- Holds a 6 g lithium pouch cell under the circuit board of a small quadcopter, through flips and falls from 1.5 m.
- The cell's flat upper face is 19.5 x 14 mm; beyond that its edges are rounded, and at one end lies its protection board.
- Gap between cell and circuit board: 0.5 mm.
- A battery socket hangs from the board 0.55 mm beyond the flat face, at the end with the protection board. Keep off it.
- The pouch may swell slightly with age and must not be pierced or pinched.
- Fitted by hand; the cell goes on last, already plugged in.
- 100,000 a year.

A pouch cell has nothing to screw or clip to, and a clamp would press on it as it swells. Double-sided foam tape holds it over a wide face and gives a little.

The tape is 0.5 mm thick, which fills the gap. It measures 18 x 13 mm, so it stays 0.75 mm inside the ends of the flat face and 0.5 mm inside its sides. No adhesive reaches the rounded edges, the protection board or the socket. That leaves about 230 mm² of bond for 6 g. How it holds in repeated falls is to be tested.

It is cut on a steel-rule die. The corners have a 1 mm radius so that they do not lift when the liner is peeled off.

The part in OpenSCAD (millimetres):

```openscad
// Cell tape.

$fn = 96;

TAPE_L = 18;
TAPE_W = 13;
TAPE_R = 1;
TAPE_T = 0.5;

module rounded_rectangle(l, w, r) {
    offset(r = r)
        square([l - 2 * r, w - 2 * r], center = true);
}

linear_extrude(height = TAPE_T)
    rounded_rectangle(TAPE_L, TAPE_W, TAPE_R);
```
